This end piece fixes a servomotor to a robot and holds its front bearing and oil seal. From the mounting face, z = 0, z runs back into the motor. The robot has an 80 H7 bore and four M6 threads at 45° on a 100 mm circle. The bearing, 35 mm across and 10 wide, starts at z = 2.5 behind a 1.5 mm DIN 472 circlip, and carries 350 N across (560 N at peaks) and 78 N along the shaft. A 37 mm seal with a 47 mm flange enters 4.5 mm deep from z = −7. At z = 22 lies the stator, a cross 89 mm over the flats with arms 57 mm wide. It has a recess 77.06 mm across and 2 deep, M5 bolts at (39, 23) and its quarter turns that reach z = 7.5, and a 3 mm pin at (41.2, −11) that reaches z = 19. End turns fill diameters 54 to 74 behind z = 15. The stator joint must stay spray-tight at 115 °C; 20,000 are needed a year.

Bearing, pilot and mounting face must run true to each other, so they are turned in one clamping on an A380 die casting. Aluminium also leads the winding's heat into the robot.

A groove is turned into the pilot at the mounting face, 1 mm wide and 0.3 mm deep with 0.2 mm corner radii, so that the face seats even if the edge of the robot's bore is sharp. A plain root with a radius of 0.8 mm would hold it about 0.6 mm off. Between the groove and the lead-in, 2.5 mm of the pilot's length is left to centre the motor.

Inside the pilot the wall is 5.5 mm thick, from z = −4 to 1.5. Eight ribs, ending at z = 11, tie it to the bearing's hub and stay 4 mm short of the end turns. The hub is 43 mm across, which leaves 4 mm round the bearing. The seat is bored to 35.02 mm for a bonded ring, since a press fit would loosen in warm aluminium. A shoulder behind and the circlip in front take the axial load.

The M5 threads start at z = 17.5, so the bolts engage over 10 mm, twice their diameter. A spigot of 76.96 mm, 1.8 long, centres the stator. The groove round it is 0.8 mm deep for a 1 mm O-ring and lies inside the bolts. The corners are cored out, to avoid thick metal in the casting.

The model, in build123d:

```python
"""Front flange."""

import functools
import math
from build123d import *

FRAME = 90
STACK_AT = 22
STOCK = 0.5  # on faces that are machined
DRAFT, CORE_DRAFT, PIN_DRAFT = 1.25, 2.5, 2
LEAD_IN = 0.5
CORNER_R = 3.5
ROOM_D = 74.6  # inside, at the joint with the stator
SPIGOT_D, SPIGOT_L = 76.96, 1.8  # into the stack
JOINT_GROOVE_DEPTH = 0.8
JOINT_GROOVE_D, JOINT_GROOVE_W = 78.7, 1.587  # milled groove, facing the stack
BOLT_X, BOLT_Y = 39, 23  # in every second corner of the cross
CORNER_POCKET_X, CORNER_POCKET_Y, CORNER_POCKET_IN, CORNER_POCKET_R = 42.2, 26.2, 41.2, 1.8  # the corners are cored out
RELIEF_PIN_D, RELIEF_PIN_X, RELIEF_PIN_Y = 3.4, 40.2, 16.8  # beside a tapped corner
PIN_X, PIN_Y = 41.2, 11  # a pin clocks the stator
STACK_PIN_D = 3
PIN_HOLE_L = 6
TAP_DRILL = {2.5: 2.05, 3: 2.5, 4: 3.3, 5: 4.2}
DRILL_POINT = 118
FLANGE_T, FLANGE_BEVEL, FLANGE_CLIP = 7, 1, 5.5
MOUNT_PCD, MOUNT_D = 100, 6.6  # for M6
PILOT_D, PILOT_H = 79.98, 4  # 80 h7
PILOT_RELIEF_W, PILOT_RELIEF_DEPTH, PILOT_RELIEF_R = 1, 0.3, 0.2  # groove at the pilot's root, clear of a sharp-edged bore
SEAL_BOSS_D, SEAL_BOSS_H = 48, 7
SEAL_D, SEAL_SEAT_L = 37, 4.8
FRONT_WALL_AT, FRONT_HUB_D, FRONT_HUB_END = 1.5, 43, 15.5
FRONT_SHOULDER_D = 30
FRONT_RIBS, RIB_T, FRONT_RIB_END = 8, 3, 11
TIE_BOLT = 5
TIE_THREAD_AT = 17.5
TIE_THREAD_L = 11.5
TIE_DRILL_L = 14
FRONT_BEARING, FRONT_BEARING_AT = (17, 35, 10, 22.8), 2.5  # 6003
BOND_GAP = 0.02
BORE_CLIP = (37, 1.6, 1.5, 5.4, 3.4, 2.5, 6.8)  # DIN 472, 35
STACK_HALF = 44.5
STACK_ARM = 28.5


def tan(degrees):
    return math.tan(math.radians(degrees))


def polar(radius, angle):
    return radius * math.cos(math.radians(angle)), radius * math.sin(math.radians(angle))


def swung(points, angle):
    """Corners turned about the axis; a third number, the corner's radius, is kept."""
    c, s = polar(1, angle)
    return [(x * c - y * s, x * s + y * c, *rest) for x, y, *rest in points]


def around(points, count):
    return [corner for k in range(count) for corner in swung(points, 360 * k / count)]


def level(z):
    return Plane.XY.offset(z)


def figure(points, plane=Plane.XY):
    """A closed sketch through (x, y) corners; a third number rounds that corner."""
    with BuildSketch(plane) as flat:
        Polygon(*[p[:2] for p in points], align=None)
        for radius in sorted({p[2] for p in points if len(p) > 2}):
            spots = [Vector(p[:2]) for p in points if p[2:] == (radius,)]
            fillet([v for v in flat.vertices() if any((Vector(v) - spot).length < 1e-6 for spot in spots)], radius)
    return flat.sketch


def section(points):
    """Half the section of a round piece, through (radius, z) corners."""
    return figure(points, Plane.XZ)


def discs(places, diameter, z):
    with BuildSketch(level(z)) as flat:
        with Locations(*places):
            Circle(diameter / 2)
    return flat.sketch


def cross(half, arm, notch):
    """The body's outline: a square whose corners are notched for the mounting screws."""
    return around([(half, arm, CORNER_R), (arm, arm, notch), (arm, half, CORNER_R)], 4)


def tapped(places, size, mouth, way, thread, drilled):
    """Blind tapped holes, as solids to take away: from the face at z = mouth, along way (+1 or -1)."""
    core = TAP_DRILL[size] / 2
    steps = [(0, 0), (size / 2, 0), (size / 2, thread), (core, thread), (core, drilled), (0, drilled + core / tan(DRILL_POINT / 2))]
    with BuildPart() as hole:
        revolve(section([(r, mouth + way * depth) for r, depth in steps]), axis=Axis.Z)
    return [Pos(x, y) * hole.part for x, y in places]


def drilled(places, diameter, mouth, way, depth):
    """Blind holes with the drill's point, as solids to take away."""
    r = diameter / 2
    with BuildPart() as hole:
        revolve(section([(0, mouth), (r, mouth), (r, mouth + way * depth), (0, mouth + way * (depth + r / tan(DRILL_POINT / 2)))]), axis=Axis.Z)
    return [Pos(x, y) * hole.part for x, y in places]


def tapered(sketch, height, angle, nose):
    """A core: a flat sketch, extruded along Z, drafted so that it narrows on its way, and rounded at its end."""
    way = math.copysign(1, height)
    with BuildPart() as part:
        extrude(sketch, amount=abs(height), dir=(0, 0, way))
        draft([face for face in part.faces() if face.bounding_box().size.Z > 1e-3], Plane(origin=sketch.bounding_box().center(), z_dir=(0, 0, way)), angle)
        fillet(part.edges().group_by(Axis.Z)[-1 if way > 0 else 0], nose)
    return part.part


TIE_PLACES = around([(BOLT_X, BOLT_Y)], 4)
TIE_PINS, SCREW_PINS = (around([(RELIEF_PIN_X, side * RELIEF_PIN_Y)], 4) for side in (1, -1))
TIE_SIDE, SCREW_SIDE = 1, -1
MOUNT_PLACES = around([polar(MOUNT_PCD / 2, 45)], 4)
FRONT_PIN = (PIN_X, -PIN_Y)


def corner_pockets(side, mouth, floor):
    """Four three-cornered cores in the arms of the cross, on the tie bolts' side or on the side without bolts (SCREW_SIDE)."""
    c, s = polar(1, 30)
    pocket = [(CORNER_POCKET_X, (CORNER_POCKET_IN - CORNER_POCKET_X * c) / s), (CORNER_POCKET_X, CORNER_POCKET_Y), ((CORNER_POCKET_IN - CORNER_POCKET_Y * s) / c, CORNER_POCKET_Y)]
    pocket = [(x, side * y, CORNER_POCKET_R) for x, y in pocket[::side]]
    core = tapered(figure(pocket, level(mouth)), floor - mouth, 1.8, 0.6)
    return [Rot(0, 0, 90 * quarter) * core for quarter in range(4)]


def spigot_edge(face, way, length=SPIGOT_L, diameter=SPIGOT_D):
    """A turned spigot on the face at z = face, from its root to its tip."""
    r, tip = diameter / 2, face + way * length
    return [(r, face, 0.2), (r, tip - way * 0.4), (r - 0.4, tip), (ROOM_D / 2 - 0.6, tip)]


def spigot_blank(face, way, inside=ROOM_D, length=SPIGOT_L):
    """The same spigot as cast."""
    r, tip = SPIGOT_D / 2 + STOCK, face + way * (length + STOCK)
    return section([(inside / 2, face), (r + length / 18, face), (r, tip), (inside / 2, tip)])


def spigot_stock(face, way, length=SPIGOT_L, diameter=SPIGOT_D):
    """What the lathe takes off a face that has a spigot."""
    far = face + way * (length + 1)
    return section([(FRAME, face), *spigot_edge(face, way, length, diameter), (ROOM_D / 2 - 0.6, far), (FRAME, far)])


def joint_groove(face, way):
    inner, outer, floor = (JOINT_GROOVE_D - JOINT_GROOVE_W) / 2, (JOINT_GROOVE_D + JOINT_GROOVE_W) / 2, face - way * JOINT_GROOVE_DEPTH
    return section([(inner, floor), (outer, floor), (outer, face + way * 0.3), (inner, face + way * 0.3)])


FLANGE_OUTLINE = around([(FRAME / 2, FRAME / 2 - FLANGE_CLIP, 4), (FRAME / 2 - FLANGE_CLIP, FRAME / 2, 4)], 4)
FRONT_SEAT_D, FRONT_SEAT_END = FRONT_BEARING[1] + BOND_GAP, FRONT_BEARING_AT + FRONT_BEARING[2]
FLANGE_FACE = [  # from the seal's boss out to the rim
    (SEAL_BOSS_D / 2 - 0.3, -SEAL_BOSS_H), (SEAL_BOSS_D / 2, 0.3 - SEAL_BOSS_H), (SEAL_BOSS_D / 2, -PILOT_H, 0.4),
    (PILOT_D / 2 - LEAD_IN, -PILOT_H), (PILOT_D / 2, LEAD_IN - PILOT_H), (PILOT_D / 2, -PILOT_RELIEF_W),
    (PILOT_D / 2 - PILOT_RELIEF_DEPTH, -PILOT_RELIEF_W, PILOT_RELIEF_R), (PILOT_D / 2 - PILOT_RELIEF_DEPTH, 0, PILOT_RELIEF_R), (MOUNT_PCD / 2 + 11, 0)]
FLANGE_BORE = [  # seal seat, bearing seat and shoulder, from the mouth inward
    (SEAL_D / 2 + 0.3, -SEAL_BOSS_H), (SEAL_D / 2, 0.8 - SEAL_BOSS_H), (SEAL_D / 2, SEAL_SEAT_L - SEAL_BOSS_H, 0.2),
    (FRONT_SEAT_D / 2 + 0.3, SEAL_SEAT_L - SEAL_BOSS_H), (FRONT_SEAT_D / 2, SEAL_SEAT_L - SEAL_BOSS_H + 0.5),
    (FRONT_SEAT_D / 2, FRONT_SEAT_END, 0.2), (FRONT_SHOULDER_D / 2 - 0.5, FRONT_SEAT_END)]


@functools.cache
def front_flange_casting():
    top = STACK_AT + SPIGOT_L + STOCK
    room, hub, seat = ROOM_D / 2, FRONT_HUB_D / 2, FRONT_BEARING[1] / 2
    with BuildPart() as casting:
        extrude(figure(FLANGE_OUTLINE, level(FLANGE_BEVEL)), amount=FLANGE_T - FLANGE_BEVEL, taper=2)
        extrude(figure(FLANGE_OUTLINE, level(FLANGE_BEVEL)), amount=-FLANGE_BEVEL - STOCK, taper=45)
        extrude(figure(cross(STACK_HALF, STACK_ARM + 0.2, 3), level(FLANGE_T)), amount=STACK_AT + STOCK - FLANGE_T, taper=DRAFT)
        pilot, boss = PILOT_D / 2 + STOCK, SEAL_BOSS_D / 2 + STOCK
        revolve(section([(0, 0), (pilot + 0.2, 0), (pilot, -PILOT_H - STOCK), (boss + 0.15, -PILOT_H - STOCK), (boss, -SEAL_BOSS_H - STOCK), (0, -SEAL_BOSS_H - STOCK)]), axis=Axis.Z)
        revolve(spigot_blank(STACK_AT, 1, ROOM_D - 2), axis=Axis.Z)
        # room for the end turns, round the bearing's hub
        revolve(section([(0, top), (room, top), (room - (top - FRONT_WALL_AT) * tan(2), FRONT_WALL_AT, 1.5),
                         (hub + (FRONT_HUB_END - FRONT_WALL_AT) * tan(CORE_DRAFT), FRONT_WALL_AT, 2), (hub, FRONT_HUB_END, 1),
                         (FRONT_SHOULDER_D / 2 + 0.2, FRONT_HUB_END), (FRONT_SHOULDER_D / 2, FRONT_SEAT_END - STOCK), (0, FRONT_SEAT_END - STOCK)]), axis=Axis.Z, mode=Mode.SUBTRACT)
        with BuildSketch(level(FRONT_WALL_AT - 0.5)):
            with PolarLocations((room + hub) / 2, FRONT_RIBS):
                Rectangle(room - hub + 3, RIB_T + 0.6)
        extrude(amount=FRONT_RIB_END - FRONT_WALL_AT + 0.5, taper=3)
        # cored bore
        step = SEAL_SEAT_L - SEAL_BOSS_H - STOCK
        revolve(section([(0, -SEAL_BOSS_H - STOCK), (SEAL_D / 2 - 0.3, -SEAL_BOSS_H - STOCK), (SEAL_D / 2 - 0.6, step), (seat - 0.25, step),
                         (seat - 0.8, FRONT_SEAT_END - STOCK), (0, FRONT_SEAT_END - STOCK)]), axis=Axis.Z, mode=Mode.SUBTRACT)
        add(corner_pockets(SCREW_SIDE, STACK_AT + STOCK, FLANGE_T / 2), mode=Mode.SUBTRACT)
        add(corner_pockets(TIE_SIDE, STACK_AT + STOCK, TIE_THREAD_AT), mode=Mode.SUBTRACT)
        extrude(discs(TIE_PINS, RELIEF_PIN_D, TIE_THREAD_AT + 0.7), amount=-3 * RELIEF_PIN_D - 0.7, taper=PIN_DRAFT, mode=Mode.SUBTRACT)
        extrude(discs(TIE_PLACES, TAP_DRILL[TIE_BOLT] - 0.3, TIE_THREAD_AT), amount=-TIE_THREAD_L, taper=PIN_DRAFT, mode=Mode.SUBTRACT)
    return casting.part


groove_d, groove_w = BORE_CLIP[:2]
with BuildPart() as flange:
    add(front_flange_casting())
    revolve(section([(0, -SEAL_BOSS_H), *FLANGE_FACE, (FLANGE_FACE[-1][0], -SEAL_BOSS_H - 1), (0, -SEAL_BOSS_H - 1)]), axis=Axis.Z, mode=Mode.SUBTRACT)
    revolve(section([(0, -SEAL_BOSS_H), *FLANGE_BORE, (0, FRONT_SEAT_END)]), axis=Axis.Z, mode=Mode.SUBTRACT)
    extrude(discs([(0, 0)], groove_d, FRONT_BEARING_AT), amount=-groove_w, mode=Mode.SUBTRACT)
    revolve(spigot_stock(STACK_AT, 1), axis=Axis.Z, mode=Mode.SUBTRACT)
    revolve(joint_groove(STACK_AT, 1), axis=Axis.Z, mode=Mode.SUBTRACT)
    extrude(discs(MOUNT_PLACES, MOUNT_D, 0), amount=FLANGE_T, mode=Mode.SUBTRACT)
    add(tapped(TIE_PLACES, TIE_BOLT, TIE_THREAD_AT, -1, TIE_THREAD_L, TIE_DRILL_L), mode=Mode.SUBTRACT)
    add(drilled([FRONT_PIN], STACK_PIN_D, STACK_AT, -1, PIN_HOLE_L), mode=Mode.SUBTRACT)

result = flange.part
```
